This cup holds the end of a child's palm inside an artificial hand. Bending the wrist tips it 30 degrees forward, which draws the cord that closes the fingers.

Datum: middle of the hinge axis; x to the thumb, y to the hand's back, z to the fingers.
- Hinge: fixed tongue 8 wide, radius 3.2, on a 3 × 14 pin. A 2.2 mm rib rises before it to z 6.5.
- Return springs: 2 mm pegs along x at y 2.1, z 4.6, to be pressed 0.3 forward. The springs fill 9.4 mm above a sill at z -5, which climbs 25 degrees rearward.
- Cord sheave: 10 × 3.2 on a 2 × 8 dowel at (-3, 45.2, 46), axle 58.5 degrees back from upright. Its 0.8 mm cord runs to two guide sheaves on a pin at y 56, z 39.
- Rails 15.4 apart, centred on x -3; stops 5.5 behind and 6.8 ahead of the axle.
- Limb 43 × 38, on 3 mm foam.
- Room: 60 wide, up to z 65. Between the rails a slot in the ceiling, y 10 to 39 at its underside and bevelled at the rear to 36 above, lets the sheave's mount rise to z 74 at full stroke; its front end is the forward stop.

The limb pushes 60 N, 40 from the hinge; the sheave pulls 38 N. Sweat, washing; 40 yearly.

Sweat, a scaled shape and a cord pocket inside the same piece point to powder-printed PA12. It is tumbled smooth, and the pin bores are reamed.

The cup is 1.8 mm thick at back and crown, 2 in front and 2.4 at the sides. Just above the back hem it thins to 1.5. The front thickens into curved seats for the foam. The back flares to a rolled hem of 1.7 mm radius, which leads the limb in without an edge.

Two 3 mm cheeks hang from the front hem with 0.3 mm of play on each side of the tongue. Their 2.96 mm bores hold the hinge pin tight. Above it, 2.6 mm eyes let the spring pegs turn and slide.

A clevis on the back encloses the sheave, 0.3 mm from its rim, so the cord cannot leave the groove. The clevis ends are the two stops. A crest on it, 14.2 wide, runs between the rails with 0.6 on each side. The rails then take the sideways push that a hinge 14.6 wide would bear badly.

The part in FreeCAD (millimetres):

```python
"""Pad. The brief's datum, the middle of the hinge axis, lies at (0, -33, 74) here; the axes point the same way."""

import math
import FreeCAD as App
import Part
from FreeCAD import Vector


def at(x, y, z, lean=0):
    """A frame at a point, turned about x."""
    return App.Placement(Vector(x, y, z), App.Rotation(Vector(1, 0, 0), lean))


PLAY = 0.3  # each side of a sliding or swinging piece
BARREL_GAP = 0.4  # round a hinge barrel
LEAD_IN = 0.4
TIGHT_BORE = 2.96
REAM_RUNOUT = 0.5  # a blind bore is so much deeper than its pin
DRILL_POINT, SPRING_BACK = 0.3, 0.01  # height of a drill's cone, in diameters; nylon closes so much behind a drill
KNOCK_OUT, KNOCK_OUT_LONG = 1.3, 4  # the hole for a drift behind a dowel's seat
DOWEL_LONG = 8
DOWEL_TIGHT = 1.97
SHEAVE_D = 10
SHEAVE_T = 3.2
SHEAVE_SLOT, SHEAVE_ROOM = SHEAVE_T + 2 * PLAY, SHEAVE_D / 2 + PLAY  # each runs in a pocket that follows its rim all round the cord's wrap
WINDOW_SILL = 69
SILL_Y, SILL_SLOPE = -34, 25  # the sill climbs from the front toward the sides
FOAM_R = 37
FOAM_HIGH = 44
PAD_GAP = 9.4
PAD_WALL, PAD_FRONT, PAD_SIDE = 1.8, 2, 2.4  # walls at back and crown, front and sides
PAD_ROWS = [  # z, left, right, front, back, fullness; the back flares toward the hem, to lead the limb in
    (74, -20, 21, -33, 22, 2.8),
    (83, -23.5, 26, -35.5, 20.5, 2.6),
    (93, -26, 29.5, -37.5, 17, 2.5),
    (103, -27, 31, -36.5, 14.5, 2.4),
    (111, -26.5, 30, -33.5, 11.5, 2.3),
    (120, -22, 26, -28.5, 7, 2.3),
    (126, -18.5, 22.5, -23.5, 3.5, 2.3),
    (129.5, -14, 18, -19.5, 0, 2.3),
    (131.2, -7.5, 11.5, -15, -3.5, 2.2),
    (131.8, 0, 4, -10.5, -8, 2),
]
PAD_HEM, HEM_ROLL = 88.5, 1.7  # at the back, where the limb slides in, the hem is rolled to that radius
NUBS, NUB_R = [(-8, -14, 125), (0.5, -16, 125.5), (9, -16, 125), (16.5, -14.5, 122.5)], 6
ARCH_Y, ARCH_WIDE, ARCH_TOP, ARCH_CORNER = -8, 15, 112, 3
LINING_Y, LINING_Z, LINING_LEAN = -29.4, 86, 5  # the foam on which the limb pushes; its lower end covers the hinge
CROWN_AT = (1, -26.5, 118)
CROWN_LEAN = 34
PEG_Y = -30.9
PEG_Z = 78.6
PEG_D = 2
PEG_HOLE = 2.6
PEG_ROOM = 4.6
FLEX_PRESS = 0.3  # at rest the pad presses each return spring's peg so far forward
PAD_PIVOT_Y, PAD_PIVOT_Z, HINGE_R, HINGE_WIDE = -33, 74, 3.2, 14.6
RIB_WIDE = 2.2
RIB_NOTCH = 82
DRIVE_X, DRIVE_ARM, DRIVE_ANGLE, DRIVE_LEAN = -3, 64.5, 44.5, 14  # the pad's sheave: from the hinge, behind the upright, and its lean toward the guide
CLEVIS_NEAR, CLEVIS_FAR, CLEVIS_WALL, CLEVIS_ROOT = 5.5, 6.8, 1.8, 10  # its open and its closed end, from the sheave's pin
CLEVIS_WIDE, CLEVIS_TOP = 2 * (SHEAVE_ROOM + CLEVIS_WALL), SHEAVE_SLOT / 2 + CLEVIS_WALL
CREST_LONG = 4.5
CREST_HIGH = 5.5
TONGUE = 8
ACROSS = App.Placement(Vector(), App.Rotation(Vector(0, 1, 0), 90))  # lays a pin along x
PAD_HINGE = at(0, PAD_PIVOT_Y, PAD_PIVOT_Z)  # the middle of the hinge axis
CLEVIS = PAD_HINGE * at(0, 0, 0, -DRIVE_ANGLE) * at(DRIVE_X, 0, DRIVE_ARM, -DRIVE_LEAN)
CLEVIS_MOUTH = CLEVIS * at(0, 0, CLEVIS_TOP)
LINING = at(0, LINING_Y, LINING_Z, 90 + LINING_LEAN) * at(0, 0, -FOAM_R)
CROWN = at(*CROWN_AT, 90 - CROWN_LEAN) * at(0, 0, -FOAM_R)
PEG_EYE = at(0, PEG_Y - (PEG_HOLE - PEG_D) / 2 - FLEX_PRESS, PEG_Z)


def placed(frame, *shapes):
    return [shape.transformed(frame.toMatrix()) for shape in shapes]


def polar(radius, angle):
    return radius * math.cos(math.radians(angle)), radius * math.sin(math.radians(angle))


def faired(rows, count):
    """Rows at even steps, on curves that pass through the given ones and never overshoot them."""
    steps = [math.hypot(b[0] - a[0], max(abs(v - u) for u, v in zip(a[1:5], b[1:5]))) for a, b in zip(rows, rows[1:])]
    rates = [[(v - u) / h for u, v in zip(a, b)] for a, b, h in zip(rows, rows[1:], steps)]
    slopes = [rates[0], *([2 * p * q / (p + q) if p * q > 0 else 0 for p, q in zip(a, b)] for a, b in zip(rates, rates[1:])), rates[-1]]
    starts, out = [sum(steps[:k]) for k in range(len(steps) + 1)], []
    for i in range(count):
        s = i * starts[-1] / (count - 1)
        k = max(j for j in range(len(steps)) if starts[j] <= s)
        t, h = (s - starts[k]) / steps[k], steps[k]
        out.append([(1 + 2 * t) * (1 - t) ** 2 * a + t * (1 - t) ** 2 * h * p + t * t * (3 - 2 * t) * b + t * t * (t - 1) * h * q
                    for a, b, p, q in zip(rows[k], rows[k + 1], slopes[k], slopes[k + 1])])
    return out


def row_at(rows, z):
    fine = faired(rows, 200)
    a, b = next((a, b) for a, b in zip(fine, fine[1:]) if b[0] >= z)
    return [u + (v - u) * (z - a[0]) / (b[0] - a[0]) for u, v in zip(a, b)]


def inset(row, wall):
    z, left, right, front, back, fullness = row
    return z, left + wall, right - wall, front + wall, back - wall, fullness


def ring(row, count):
    """Points round one row."""
    z, left, right, front, back, fullness = row
    middle, points = Vector((left + right) / 2, (front + back) / 2, z), []
    for k in range(count):
        c, s = polar(1, 140 + 360 * k / count)
        full = (abs(c) ** fullness + abs(s) ** fullness) ** (-1 / fullness)
        points.append(middle + Vector((right - left) / 2 * full * c, (back - front) / 2 * full * s, 0))
    return points


def spline(points, start, end):
    """A cubic spline that passes the points at unit steps, with the given derivatives at its ends."""
    last = len(points) - 1
    poles = [points[0], points[0] + start * (1 / 3), *points[1:-1], points[-1] - end * (1 / 3), points[-1]]
    for _ in range(40):  # each round brings the inner poles closer to their places
        for k in range(1, last):
            before, after = 1 / 4 if k == 1 else 1 / 6, 1 / 4 if k == last - 1 else 1 / 6
            poles[k + 1] = (points[k] - poles[k] * before - poles[k + 2] * after) * (1 / (1 - before - after))
    curve = Part.BSplineCurve()
    curve.buildFromPolesMultsKnots(poles, [4] + [1] * (last - 1) + [4], [float(k) for k in range(last + 1)], False, 3)
    return curve.toShape()


def lofted(rings):
    """A solid through rings of points; each ring is four splines that meet smoothly."""
    wires = []
    for ring_points in rings:
        quarter, points = len(ring_points) // 4, ring_points + ring_points[:3]
        ways = [((points[k + 1] - ring_points[k - 1]) * 8 - (points[k + 2] - ring_points[k - 2])) * (1 / 12) for k in range(0, len(ring_points) + 1, quarter)]
        wires.append(Part.Wire([spline(points[k * quarter:(k + 1) * quarter + 1], ways[k], ways[k + 1]) for k in range(4)]))
    return Part.makeLoft(wires, True, False, False, 8)


def rod(a, b, d):
    a, b = Vector(a), Vector(b)
    return Part.makeCylinder(d / 2, (b - a).Length, a, b - a)


def lead_in(mouth, inward, d, over=0.1):
    """The chamfer at a bore's mouth; it begins so far over the face."""
    inward = Vector(inward).normalize()
    return Part.makeCone(d / 2 + LEAD_IN + over, d / 2 - 0.1, LEAD_IN + 0.1 + over, Vector(mouth) - inward * over, inward)


def drilled(d, deep):
    """A blind hole, down from the frame's origin, with the drill's point."""
    down = Vector(0, 0, -1)
    return Part.makeCylinder(d / 2, deep, Vector(), down).fuse(Part.makeCone(d / 2, 0, DRILL_POINT * d, down * deep, down))


def dowel_seat(part, mouth, stock):
    """A bore for a dowel, down from the frame's origin; a drift reaches it through the small hole in its floor."""
    deep = DOWEL_LONG + REAM_RUNOUT
    part = part.cut(placed(mouth, drilled(DOWEL_TIGHT - stock, deep)))
    return part.cut(placed(mouth, lead_in((0, 0, 0), (0, 0, -1), DOWEL_TIGHT), rod((0, 0, -deep - KNOCK_OUT_LONG), (0, 0, 1 - deep), KNOCK_OUT - SPRING_BACK - stock)))


def sheave_pocket(front, back, reach):
    """The room for a sheave on the x axis. It follows the rim between the angles at which the cord leaves, and opens along both legs."""
    x = -SHEAVE_SLOT / 2
    starts = [Vector(x, *polar(SHEAVE_ROOM, angle)) for angle in (back, front)]
    ends = [start + Vector(0, *polar(reach, angle)) for start, angle in zip(starts, (back + 90, front - 90))]
    legs = Part.makePolygon([starts[0], *ends, starts[1]])
    rim = Part.Arc(starts[1], Vector(x, *polar(SHEAVE_ROOM, (front + back) / 2 + 180)), starts[0]).toShape()
    return Part.Face(Part.Wire(legs.Edges + [rim])).extrude(Vector(SHEAVE_SLOT, 0, 0))


def sill(y, lift=0):
    return y, WINDOW_SILL + lift + (y - SILL_Y) * math.tan(math.radians(SILL_SLOPE))


def arch_corner(side, on, up):
    """The round between the arch and a straight hem through a point: its angle from the arch's top, and its ends and middle."""
    wide, high = ARCH_WIDE / 2, ARCH_TOP - PAD_HEM
    near, far = 0, math.pi / 2
    for _ in range(60):
        turn = (near + far) / 2
        c, s = math.cos(turn), math.sin(turn)
        foot = Vector(0, ARCH_Y + side * wide * s, PAD_HEM + high * c)
        out = Vector(0, side * high * s, wide * c).normalize()
        centre = foot + out * ARCH_CORNER
        if (centre - on).dot(up) > ARCH_CORNER:
            near = turn
        else:
            far = turn
    return turn, foot, centre - (up + out).normalize() * ARCH_CORNER, centre - up * ARCH_CORNER


def hanging(wide, long, high, y, top):
    """A box in the middle of the pad that hangs from a height."""
    return Part.makeBox(wide, long, high, Vector(-wide / 2, y - long / 2, top - high))


stock = 0

rows, inner_rows = faired(PAD_ROWS, 28), []
for k, row in enumerate(rows):
    below, above = rows[max(k - 1, 0)], rows[min(k + 1, len(rows) - 1)]
    slope = math.atan2((below[2] - above[2] + above[3] - below[3]) / 2, above[0] - below[0])
    (z, left, right, front, back, fullness), (c, s) = row, polar(1, math.degrees(slope))
    inner_rows.append((z - PAD_WALL * s, left + PAD_SIDE * c, right - PAD_SIDE * c, front + PAD_FRONT * c, back - PAD_WALL * c, fullness))
outer, inner = (lofted([ring(r, 28) for r in table]) for table in (rows, inner_rows))
mouth = WINDOW_SILL + PAD_GAP

# the room for the limb; the thick front wall is the foam's seat, and leads the hinge's load into the cup
room = inner
for seat in (LINING, CROWN):
    wide, low = polar(FOAM_R, 30)  # wider than the room
    a, b = Vector(-wide, low, -FOAM_HIGH), Vector(wide, low, -FOAM_HIGH)
    face = Part.Arc(a, Vector(0, FOAM_R, -FOAM_HIGH), b).toShape()
    behind = Part.makePolygon([b, Vector(wide, FOAM_R + 20, -FOAM_HIGH), Vector(-wide, FOAM_R + 20, -FOAM_HIGH), a])
    foam = Part.Face(Part.Wire([face] + behind.Edges)).extrude(Vector(0, 0, 2 * FOAM_HIGH))
    room = room.cut(placed(seat * at(0, 0, 0, 90), foam))

points = [p for p in ring(inset(row_at(PAD_ROWS, PAD_HEM + 0.2), PAD_SIDE / 2), 40) if p.y > ARCH_Y + ARCH_WIDE / 2 + ARCH_CORNER / 2]
curve = Part.BSplineCurve()
curve.interpolate(sorted(points, key=lambda p: p.x))
path = curve.toShape()
start = path.FirstParameter
upright = App.Rotation(Vector(0, 0, 1), Vector(), path.tangentAt(start), "ZXY")  # the circle begins at its top, within the wall
section = placed(App.Placement(path.valueAt(start), upright), Part.makeCircle(HEM_ROLL))
roll = Part.Wire([path]).makePipeShell([Part.Wire(section)], True, False)
roll = roll.makeFillet(HEM_ROLL - 0.5, [e for e in roll.Edges if len(e.Vertexes) == 1])  # the circles at both ends

pad = outer.fuse([Part.makeSphere(NUB_R, Vector(p), Vector(-1, 0, 0)) for p in NUBS])
# the clevis that encloses the sheave, and the crest across its closed end; its ends are the pad's two stops
for start, top in ((CLEVIS_NEAR, CLEVIS_TOP), (CREST_LONG - CLEVIS_FAR, CLEVIS_TOP + CREST_HIGH)):
    block = Part.makeBox(CLEVIS_WIDE, start + CLEVIS_FAR, top + CLEVIS_ROOT, Vector(-CLEVIS_WIDE / 2, -CLEVIS_FAR, -CLEVIS_ROOT))
    block = block.makeFillet(1, [e for e in block.Edges if e.BoundBox.YLength > 1])
    pad = pad.fuse(placed(CLEVIS, block))
pad = pad.cut(placed(CLEVIS * ACROSS, sheave_pocket(90, -90, CLEVIS_NEAR + 1)))
pad = pad.cut(room)

# its hem follows the window's sill, and an arch opens each side
sill_start = Vector(0, *sill(SILL_Y, PAD_GAP))
front_turn, front_foot, front_middle, front_heel = arch_corner(-1, sill_start, Vector(0, *polar(1, SILL_SLOPE + 90)))
back_turn, back_foot, back_middle, back_heel = arch_corner(1, Vector(0, 30, PAD_HEM), Vector(0, 0, 1))
hem = Part.makePolygon([front_heel, sill_start, Vector(0, -50, mouth), Vector(0, -50, 60), Vector(0, 30, 60), Vector(0, 30, PAD_HEM), back_heel])
arch = Part.Ellipse(Vector(0, ARCH_Y, ARCH_TOP), Vector(0, ARCH_Y + ARCH_WIDE / 2, PAD_HEM), Vector(0, ARCH_Y, PAD_HEM))
opening = Part.Face(Part.Wire(hem.Edges + [
    Part.Arc(back_heel, back_middle, back_foot).toShape(),
    arch.toShape(0, back_turn),
    arch.toShape(2 * math.pi - front_turn, 2 * math.pi),
    Part.Arc(front_foot, front_middle, front_heel).toShape(),
]))
pad = pad.cut(opening.translated(Vector(-40, 0, 0)).extrude(Vector(80, 0, 0)))
pad = pad.fuse(roll)

# two cheeks hang from the hem; they hold the hinge pin, and over it the return springs' pegs
eye = PEG_EYE.Base.y - PAD_PIVOT_Y, PEG_Z - PAD_PIVOT_Z
corners = (0.1 - HINGE_R, 0), (HINGE_R - 0.1, 0), (eye[0] + PEG_HOLE + 0.1, eye[1]), (eye[0] + PEG_HOLE - 0.3, 2.5 * HINGE_R), (-1, 2.5 * HINGE_R), (0.6 - HINGE_R, eye[1])
outline = [Vector(-HINGE_WIDE / 2, y, z) for y, z in corners]
cheeks = Part.Face(Part.makePolygon(outline + outline[:1])).extrude(Vector(HINGE_WIDE, 0, 0))
barrel = rod((-HINGE_WIDE / 2, 0, 0), (HINGE_WIDE / 2, 0, 0), 2 * HINGE_R)
pad = pad.fuse(placed(PAD_HINGE, cheeks.fuse(barrel)))
slot = TONGUE / 2 + PLAY
pad = pad.cut(hanging(2 * slot, 3 * HINGE_R, 10, PAD_PIVOT_Y, PAD_PIVOT_Z + HINGE_R + BARREL_GAP))
pad = pad.cut(hanging(2 * slot, PEG_HOLE + 3, 5, PEG_EYE.Base.y + 1, PEG_Z + PEG_HOLE / 2 + 0.5))
pad = pad.cut(hanging(RIB_WIDE + 2 * BARREL_GAP, 2 * HINGE_R + 2, 10, PAD_PIVOT_Y - 1, RIB_NOTCH))
pad = pad.cut(placed(PAD_HINGE, rod((-10, 0, 0), (10, 0, 0), TIGHT_BORE - stock), *(lead_in((x, 0, 0), (-1, 0, 0), TIGHT_BORE) for x in (HINGE_WIDE / 2, -slot))))
pad = pad.cut(placed(PEG_EYE, *(rod((a, 0, 0), (b, 0, 0), PEG_ROOM) for a, b in ((20, HINGE_WIDE / 2), (-HINGE_WIDE / 2, -20)))))
pad = pad.cut(placed(PEG_EYE, rod((-10, 0, 0), (10, 0, 0), PEG_HOLE - SPRING_BACK - stock), *(lead_in((side * HINGE_WIDE / 2, 0, 0), (-side, 0, 0), PEG_HOLE) for side in (-1, 1))))
pad = dowel_seat(pad, CLEVIS_MOUTH, stock)

result = pad.removeSplitter()
Part.show(result)
```
